A joystick's shaft swings and spins in a nylon cup by means of this part. The cup has a spherical seat of 7.5 mm radius with a throat of 5.7 mm radius at its bottom, and an upright wall of 7.6 mm radius that ends 2.5 mm above the sphere's centre. The shaft's 8 mm stem passes through, and its 10 mm shoulder, with a 0.6 mm root radius, presses down 2.7 mm above that centre. Another ring on the stem starts 7 mm below the centre. The stick leans up to 14.5 degrees any way, with 300 N down or 298 N sideways, for a million cycles in greased, dusty indoor use. Yearly need: 60,000.

Acetal runs well against nylon and moulds to size, so this is a small acetal moulding: a 15 mm ball cut flat 2.7 mm above its centre and 5.8 mm below. The sphere then reaches 21 degrees above the equator, so the upright wall still meets a round surface at 14.5 degrees of lean. The lower cut leaves 1.2 mm to the next ring.

The bore is 8.1 mm and opens at the top to 9.2 mm, to clear the root radius. The shoulder presses on the ring between 9.2 and 10 mm, about 12 mm², so 300 N gives 25 MPa, well below acetal's yield.

A moulding gate leaves a scar, which would scrape the cup. One side therefore has a flat 0.7 mm deep, and a scar up to 0.5 mm high on it stays clear of the cup at any lean.

The model, in OpenSCAD:

```openscad
// Pivot. A slice of a ball about its own centre, spherical past the stick's furthest lean; a flat keeps the gate's scar off the cup.

$fn = 96;

FIT = 0.1;
STEM_D = 8;
ROOT_R = 0.6;
PIVOT_R = 7.5;
PIVOT_FOOT = 5.8;
PIVOT_CROWN = 2.7;
PIVOT_FLAT = 0.7;           // a gate scar 0.5 high clears the cup at any lean
BORE_R = (STEM_D + FIT) / 2;
MOUTH_R = STEM_D / 2 + ROOT_R;
eps = 0.01;

module slab() {
    translate([-PIVOT_FLAT - PIVOT_R, -1.5 * PIVOT_R, -PIVOT_FOOT])
        cube([2 * PIVOT_R, 3 * PIVOT_R, PIVOT_FOOT + PIVOT_CROWN]);
}

module bore() {
    rotate_extrude()
        polygon([
            [0, -PIVOT_FOOT - eps],
            [BORE_R, -PIVOT_FOOT - eps],
            [BORE_R, PIVOT_CROWN - (MOUTH_R - BORE_R)],
            [MOUTH_R + eps, PIVOT_CROWN + eps],
            [0, PIVOT_CROWN + eps]
        ]);
}

module pivot() {
    difference() {
        intersection() {
            sphere(PIVOT_R);
            slab();
        }
        bore();
    }
}

pivot();
```
